This is the base of a 70 g ducted quadcopter: it guards four rotors and carries everything else. We need 12,000 a year. Origin at the craft's centre, z from the ground.

- Motors: axes at x, y = ±28.28, mounting face z 13.2, three M1.4 threads on a 6.6 mm circle, one pointing away from the centre along y. The 2.8 mm shaft clip stays free.
- Propellers: 45 mm across, tips near z 25.
- Boards: at 18.03 mm from the centre on both axes, dampers with a 2.8 mm bore stand on z 18.9 and need locating to z 27. Thread-forming 1.4 mm screws come down to z 22.6.
- Battery holder: screwed from below at the same points, against z 15.2 on the x axis and 16.6 on the y axis. Its screws, also 1.4 mm thread-forming, reach up to z 18 and z 20.2 there.
- A 29 mm square board with round 5.8 mm ears at its corner holes, turned 45 degrees, is lowered between the guards.

Each motor lifts 0.5 N and twists its seat with up to 4.7 mN m. The craft must survive 2 m falls. Outline: 120 mm square.

Flight loads are small and falls are not, so I want a tough plastic that bends: polypropylene, injection moulded in one piece, which also keeps each guard true to its motor.

Each ring has a 47 mm bore, 1 mm clear of the blade tips in plan, and a 0.85 mm wall. Its rolled lip is 50.4 mm across. The board's edge passes 25.5 mm from the motor axis, so the lip clears it by 0.3 mm.

Four struts, 2.2 mm wide and 1.9 mm deep, curve from each seat up to the ring. A quarter of 0.5 N over 18.6 mm gives about 3 MPa.

The board supports are posts with a collar at z 18.9 and a 2.8 mm pin above it. Pilot holes of 1.1 mm enter from both ends. A web ties each post to two rings, and a brace runs up to the bridge between them.

Ring walls and webs lean 0.8 degrees and nothing is undercut, so the mould opens straight.

CAD program (build123d, mm):

```python
"""Frame."""

import functools
from math import radians, sqrt, tan
from build123d import *

WHEELBASE = 80
ARM = WHEELBASE / 2 / sqrt(2)  # a rotor's x and y
PATTERN = 25.5  # whoop board pattern, turned 45 degrees
POST_AT = PATTERN / sqrt(2)
DRAFT = 0.8
RING_BOTTOM, RING_TOP = 17.6, 25
RING_BORE_R, RING_WALL = 23.5, 0.85
LIP_R, LIP_T = 25.2, 1.2
LIP_MID = RING_TOP - LIP_T / 2
SEAT_TOP, SEAT_T, SEAT_R, SEAT_BLEND = 13.2, 1.4, 4.9, 2.5
SEAT_HOLE_D = 3.6  # clears the shaft's clip
STRUT_W, STRUT_LAND, STRUT_KEEL, STRUT_DEPTH = 2.2, 0.7, 0.8, 1.9
STRUT_START, STRUT_CURVE = 4.7, 41.5  # level out to this radius, then an arc up to the ring
RIB_W, RIB_R = 2.8, 24.5  # swelling of the wall over each strut
BRIDGE_IN, BRIDGE_OUT, BRIDGE_HOLE_AT, BRIDGE_HOLE_D = 28.8, 32.8, 30.8, 2
BRIDGE_SKIRT, BRIDGE_BULGE_R, BRIDGE_BLEND = 2.8, 2.4, 1
BRACE_W, BRACE_DEPTH = 1.5, 1.5
WEB_T, WEB_AT, WEB_BOTTOM, WEB_FLAT = 1, 17, 16.6, 4.4  # ties a post to its two rings
POST_BOTTOM, POST_D = 15.2, 3.6  # the front and rear posts end higher, level with their webs
POST_TOP, POST_PIN_D = 27, 2.8  # the pin passes the lower damper and locates the upper one
COLLAR_TOP, COLLAR_R, COLLAR_T = 18.9, 3.1, 1.2
PILOT_D, PILOT_LEAD_IN, PILOT_TOP_DEPTH, PILOT_BOTTOM_DEPTH = 1.1, 0.3, 5.1, 4.2  # for 1.4 thread-forming screws
MOTOR_PCD = 6.6
MOTOR_CLEAR_D = 1.6
ROTORS = {"rotor 1": (-1, 1, 1, 39), "rotor 2": (-1, -1, -1, 138), "rotor 3": (1, 1, -1, 141), "rotor 4": (1, -1, 1, 65)}
SCREW_D = 1.4
UP = (Align.CENTER, Align.CENTER, Align.MIN)
DOWN = (Align.CENTER, Align.CENTER, Align.MAX)


def both_sides(half):
    """A closed outline from its half at +x."""
    return [*half, *((-x, y) for x, y in reversed(half) if x)]


def outline(points, mode=Mode.ADD):
    """A polygon where its points are, facing up whichever way they run."""
    turning = sum(a[0] * b[1] - b[0] * a[1] for a, b in zip(points, [*points[1:], points[0]]))
    return Polygon(*(points if turning > 0 else points[::-1]), align=None, mode=mode)


def round_corners(sketch, corners, radius):
    fillet([sketch.vertices().sort_by_distance((*corner, 0))[0] for corner in corners], radius)


def ring_lean(z):
    return (z - RING_BOTTOM) * tan(radians(DRAFT))


def duct_place(sx, sy):
    """A duct and its motor, with the gap between two motor feet toward the duct at the other end of the craft."""
    return Location((sx * ARM, sy * ARM, 0), (0, 0, 90 * sy))


def duct():
    """One guard ring with its four struts and motor seat."""
    wall_r = RING_BORE_R + RING_WALL
    with BuildPart() as strut:
        with BuildSketch(Plane.YZ.offset(STRUT_START)):
            outline(both_sides([(STRUT_W / 2 - 0.3, SEAT_TOP), (STRUT_W / 2, SEAT_TOP - 0.2), (STRUT_W / 2, SEAT_TOP - STRUT_LAND), (STRUT_KEEL / 2, SEAT_TOP - STRUT_DEPTH)]))
        revolve(axis=Axis((STRUT_START, 0, SEAT_TOP + STRUT_CURVE), (0, -1, 0)), revolution_arc=32)
        Cylinder(wall_r - 0.1, RING_TOP, align=UP, mode=Mode.INTERSECT)
    with BuildPart() as rib:
        with BuildSketch(Plane.XZ):
            outline([(wall_r - 0.3, RING_BOTTOM), (RIB_R, RING_BOTTOM), (RIB_R + ring_lean(LIP_MID), LIP_MID), (wall_r - 0.3, LIP_MID)])
        extrude(amount=RIB_W / 2, both=True)
    with BuildPart() as part:
        with BuildSketch(Plane.XZ):
            with BuildLine():
                lip_under = RING_TOP - LIP_T
                Polyline((LIP_R - LIP_T / 2, lip_under), (wall_r + ring_lean(lip_under), lip_under), (wall_r, RING_BOTTOM),
                         (RING_BORE_R, RING_BOTTOM), (RING_BORE_R + ring_lean(lip_under), lip_under))
                Spline((RING_BORE_R + ring_lean(lip_under), lip_under), (LIP_R - LIP_T / 2, RING_TOP), tangents=((0.1, 1), (1, 0)))
                ThreePointArc((LIP_R - LIP_T / 2, RING_TOP), (LIP_R, LIP_MID), (LIP_R - LIP_T / 2, lip_under))
            make_face()
        revolve(axis=Axis.Z)
        with BuildSketch(Plane.XY.offset(SEAT_TOP)) as seat:  # blends into its struts
            Circle(SEAT_R)
            with PolarLocations(SEAT_R, 4):
                Rectangle(2 * SEAT_BLEND, 1.2)
            fillet([v for v in seat.vertices() if abs(Vector(v).length - SEAT_R) < 1e-6], SEAT_BLEND)
        extrude(amount=-SEAT_T)
        with PolarLocations(0, 4):
            add(strut.part)
            add(rib.part)
        with BuildSketch(Plane.XY.offset(SEAT_TOP)):
            Circle(SEAT_HOLE_D / 2)
            with PolarLocations(MOTOR_PCD / 2, 3):
                Circle(MOTOR_CLEAR_D / 2)
        extrude(amount=-SEAT_T, mode=Mode.SUBTRACT)
    return part.part


def lip_x(y):
    """Half the gap between two neighbouring lips."""
    return ARM - sqrt(LIP_R ** 2 - (y - ARM) ** 2)


def link(post_bottom):
    """The bridge, brace, web and board post between two rings, lying toward +y."""
    neighbours = [(ARM, ARM), (-ARM, ARM)]
    with BuildPart() as bridge:
        with BuildSketch(Plane.XY.offset(RING_TOP)) as deck:
            with Locations((0, (BRIDGE_IN + BRIDGE_OUT) / 2)):
                Rectangle(12, BRIDGE_OUT - BRIDGE_IN)
            with Locations((0, BRIDGE_HOLE_AT)):
                Circle(BRIDGE_BULGE_R)
            with Locations(*neighbours):
                Circle(LIP_R - 0.15)
            round_corners(deck, [(side * lip_x(y), y) for side in (1, -1) for y in (BRIDGE_IN, BRIDGE_OUT)], BRIDGE_BLEND)
            with Locations((0, BRIDGE_HOLE_AT)):
                Rectangle(12, BRIDGE_OUT - BRIDGE_IN + 1.6 * BRIDGE_BLEND, mode=Mode.INTERSECT)
            with Locations(*neighbours):
                Circle(LIP_R - LIP_T / 2 - 0.1, mode=Mode.SUBTRACT)
        extrude(amount=-LIP_T)
        with BuildSketch(Plane.XY.offset(RING_TOP - LIP_T)):
            with Locations((0, BRIDGE_OUT - RING_WALL / 2)):
                Rectangle(12, RING_WALL)
            with Locations((0, BRIDGE_HOLE_AT)):
                Circle(BRIDGE_BULGE_R)
                Circle(BRIDGE_BULGE_R - RING_WALL, mode=Mode.SUBTRACT)
            with Locations((0, BRIDGE_OUT - RING_WALL)):
                Rectangle(12, 2, align=(Align.CENTER, Align.MIN), mode=Mode.INTERSECT)
            with Locations(*neighbours):
                Circle(RING_BORE_R + RING_WALL - 0.2, mode=Mode.SUBTRACT)
        extrude(amount=LIP_T - BRIDGE_SKIRT)
    with BuildPart() as web:
        with BuildSketch(Plane.XZ.offset(-WEB_AT)):
            outline(both_sides([(8, WEB_BOTTOM + 1), (8, LIP_MID), (lip_x(WEB_AT - WEB_T / 2) + 0.1, LIP_MID), (WEB_FLAT, COLLAR_TOP)]) + [(-WEB_FLAT, WEB_BOTTOM), (WEB_FLAT, WEB_BOTTOM)])
        extrude(amount=WEB_T, both=True)
        with BuildSketch(Plane.YZ):
            thin = WEB_T / 2 - (LIP_MID - WEB_BOTTOM) * tan(radians(DRAFT))
            outline([(WEB_AT - thin, WEB_BOTTOM), (WEB_AT + thin, WEB_BOTTOM), (WEB_AT + WEB_T / 2, LIP_MID), (WEB_AT - WEB_T / 2, LIP_MID)])
        extrude(amount=10, both=True, mode=Mode.INTERSECT)
        with Locations(*neighbours):
            Cylinder(RING_BORE_R + RING_WALL - 0.2, RING_TOP, align=UP, mode=Mode.SUBTRACT)
    with BuildPart() as part:
        with BuildSketch(Plane.XZ.offset(-POST_AT)):
            under = COLLAR_TOP - COLLAR_T
            outline([(0, post_bottom), (POST_D / 2, post_bottom), (POST_D / 2 + 0.1, under), (COLLAR_R, under), (COLLAR_R, COLLAR_TOP),
                     (POST_PIN_D / 2 + 0.5, COLLAR_TOP), (POST_PIN_D / 2 + 0.05, COLLAR_TOP + 0.45), (POST_PIN_D / 2 - 0.03, POST_TOP - 0.3), (POST_PIN_D / 2 - 0.3, POST_TOP), (0, POST_TOP)])
        revolve(axis=Axis((0, POST_AT, 0), (0, 0, 1)))
        with BuildSketch(Plane.YZ):
            low, high = POST_AT + COLLAR_R - 0.4, BRIDGE_IN
            outline([(low, COLLAR_TOP), (high, RING_TOP - 0.3), (high + 0.5, RING_TOP - 0.3), (high + 0.5, RING_TOP - LIP_T - 0.4), (low + 0.5, COLLAR_TOP - BRACE_DEPTH), (low, COLLAR_TOP - BRACE_DEPTH)])
        extrude(amount=BRACE_W / 2, both=True)
        add(web.part)
        add(bridge.part)
        with Locations((0, BRIDGE_HOLE_AT, RING_TOP)):
            Cylinder(BRIDGE_HOLE_D / 2, LIP_T, align=DOWN, mode=Mode.SUBTRACT)
        with Locations((0, POST_AT, POST_TOP)):
            Cone(PILOT_D / 2 - 0.04, PILOT_D / 2 + 0.02, PILOT_TOP_DEPTH, align=DOWN, mode=Mode.SUBTRACT)
            Cone(PILOT_D / 2, SCREW_D / 2, PILOT_LEAD_IN, align=DOWN, mode=Mode.SUBTRACT)
        with Locations((0, POST_AT, post_bottom)):
            Cone(PILOT_D / 2 + 0.02, PILOT_D / 2 - 0.02, PILOT_BOTTOM_DEPTH, align=UP, mode=Mode.SUBTRACT)
            Cone(SCREW_D / 2, PILOT_D / 2, PILOT_LEAD_IN, align=UP, mode=Mode.SUBTRACT)
    return part.part


@functools.cache
def make_frame():
    one_duct, end_link, side_link = duct(), link(WEB_BOTTOM), link(POST_BOTTOM)
    with BuildPart() as frame:
        with Locations(*(duct_place(sx, sy) for sx, sy, _, _ in ROTORS.values())):
            add(one_duct)
        with PolarLocations(0, 2):
            add(end_link)
        with PolarLocations(0, 2, 90):
            add(side_link)
    return frame.part


result = make_frame()
```
